A parked wheelbarrow stands on two legs, and this brace keeps them from spreading or racking when the barrow is pushed sideways with 335 N at the feet. It joins the flat rear faces of the two leg arms, 20 mm wide and 339 mm apart between centres, at 169 mm above the ground; each face is turned 3.5 degrees outward, and each arm has two 6.6 mm holes, 26 mm apart along it and countersunk to clear the necks of M6 cup square bolts. The arms' upper ends, 326 mm above the ground, can be taken as hinged; 100,000 braces a year, used outdoors.

With hinged upper ends, only this brace keeps the legs square. Each end takes 167 N x 326 mm = 54 Nm, which the two bolts turn into a couple of about 2.1 kN. A strip 44 mm deep and 2 mm thick has a modulus of 425 mm³ across the holes, so it sees about 130 MPa, and S235 is enough.

The arms' faces don't lie in one plane. The last 24 mm of each end is therefore cranked by about 3.5 degrees, so the tabs lie flat and the bolts don't bend them. The holes are 7 mm square and hold the bolt necks, so one spanner tightens the nuts in front.

A 4.5 mm swage along the middle stiffens the thin strip against bowing fore and aft. One progressive die does all of it, and powder coat follows.

CAD program (CadQuery, mm):

```python
"""Leg brace. Its origin lies midway between the arms' rear faces, 169 mm above the ground; x runs up the arms, y across the barrow and z to the rear.

The sums that place it on the barrow start from the ground under the wheel's axle, with x to the rear and z up.
"""

from math import cos, radians, sin, tan
import cadquery as cq

TYRE_R = 175
CLIP_T = 2
CLIP_EYE = 25.4
TUBE_D = 28
FORK_SLOPE = 27.5
DECK_SLOPE = 3.5
FORK_AHEAD = 49
FORK_L = 249
SPLAY, APEX_X = 9, -740  # the lines of the frame's two side tubes each open by SPLAY from the middle, at x = APEX_X
CORNER_R = 3
SWAGE_L, SWAGE_W, SWAGE_H = 196, 7, 4.5  # length and width of the swage's flat top, and its height
LEG_T = 6
FOOT_R = 32
LEG_W, LEG_Y, TOE = 20, 154, 3.5  # flat bar; each leg opens rearward by TOE
FOOT_X, REAR_ARM_SLOPE = 447, 84.5
BRACE_UP, BRACE_PITCH = 138, 26
BRACE_T, BRACE_W, BRACE_TAB = 2, 44, 24
SQUARE = 7
SQUARE_R = 0.5


def ahead(point, slope, length):
    """The point of the side view that lies so far along a slope."""
    return point + cq.Vector(cos(radians(slope)), 0, sin(radians(slope))) * length


def meet(a, slope_a, b, slope_b):
    """Where two sloping lines of the side view cross."""
    across = ahead(cq.Vector(), slope_b + 90, 1)
    return ahead(a, slope_a, (b - a).dot(across) / ahead(cq.Vector(), slope_a, 1).dot(across))


def station(point, slope):
    """A place whose x runs up the slope and whose z stands square on it."""
    return cq.Location(point) * cq.Location((0, 0, 0), (0, 1, 0), -slope)


RAIL_SPREAD = tan(radians(SPLAY)) / cos(radians(DECK_SLOPE))
AXLE = cq.Vector(0, 0, TYRE_R)
OVER_AXLE = ahead(AXLE, FORK_SLOPE + 90, CLIP_EYE / 2 + CLIP_T + TUBE_D / 2)
KINK = ahead(OVER_AXLE, FORK_SLOPE, -FORK_AHEAD)
KNEE = ahead(KINK, FORK_SLOPE, FORK_L)
DECK = station(meet(KNEE, DECK_SLOPE, cq.Vector(APEX_X + LEG_Y / RAIL_SPREAD, 0, 0), 90), DECK_SLOPE) * cq.Location((0, 0, TUBE_D / 2))
LEG = DECK * cq.Location((0, LEG_Y, 0)) * cq.Location((0, 0, 0), (0, 0, 1), TOE) * DECK.inverse
FOOT = cq.Vector(FOOT_X, 0, FOOT_R + LEG_T / 2)
REAR_ARM = ahead(FOOT, REAR_ARM_SLOPE - 90, FOOT_R)
BRACE_SEAT = station(ahead(REAR_ARM, REAR_ARM_SLOPE, BRACE_UP), REAR_ARM_SLOPE) * cq.Location((0, 0, -LEG_T / 2))
BRACE_END_Y = (LEG * BRACE_SEAT).toTuple()[0][1]
CRANK = TOE * sin(radians(REAR_ARM_SLOPE - DECK_SLOPE))
BRACE_TABS = [cq.Location((0, side * BRACE_END_Y, 0)) * cq.Location((0, 0, 0), (1, 0, 0), -side * CRANK) for side in (-1, 1)]

# the bend has an inside radius of BRACE_T and starts BEND to each side of its corner
BEND = BRACE_T * tan(radians(CRANK / 2))
CORNER_Y, MIDDLE_Z = (BRACE_TABS[1] * cq.Location((0, LEG_W / 2 - BRACE_TAB, 0))).toTuple()[0][1:]
TAB_POINTS = [(BRACE_TABS[1] * cq.Location((0, y, z))).toTuple()[0][1:] for y, z in (
    (LEG_W / 2 - BRACE_TAB + BEND, 0), (LEG_W / 2, 0), (LEG_W / 2, BRACE_T), (LEG_W / 2 - BRACE_TAB + BEND, BRACE_T))]

# one face of a pressed rib, which runs along y and rises from z = 0 at 45 degrees
swage = (
    cq.Workplane("XY")
    .slot2D(SWAGE_L + 2 * SWAGE_H, SWAGE_W + 2 * SWAGE_H, 90)
    .extrude(SWAGE_H, taper=45)
)

# the room for a bolt's neck
square_hole = (
    cq.Workplane("XY")
    .box(SQUARE, SQUARE, 2 * (BRACE_T + 1))
    .edges("|Z")
    .fillet(SQUARE_R)
)

# half of the bent strip, then the other half
brace = (
    cq.Workplane("YZ", origin=(-BRACE_W / 2, 0, 0))
    .moveTo(0, MIDDLE_Z)
    .lineTo(CORNER_Y - BEND, MIDDLE_Z)
    .tangentArcPoint(TAB_POINTS[0], relative=False)
    .lineTo(*TAB_POINTS[1])
    .lineTo(*TAB_POINTS[2])
    .lineTo(*TAB_POINTS[3])
    .tangentArcPoint((CORNER_Y - BEND, MIDDLE_Z + BRACE_T), relative=False)
    .lineTo(0, MIDDLE_Z + BRACE_T)
    .close()
    .extrude(BRACE_W)
    .mirror("XZ", union=True)
)
brace = brace.faces("<Y or >Y").edges("not |X").fillet(CORNER_R)

brace = brace.union(swage.translate((0, 0, MIDDLE_Z + BRACE_T)))
brace = brace.cut(swage.translate((0, 0, MIDDLE_Z)))
for tab in BRACE_TABS:
    for side in (-1, 1):
        place = tab * cq.Location((side * BRACE_PITCH / 2, 0, 0))
        brace = brace.cut(cq.Workplane(obj=square_hole.val().moved(place)))

result = brace
```
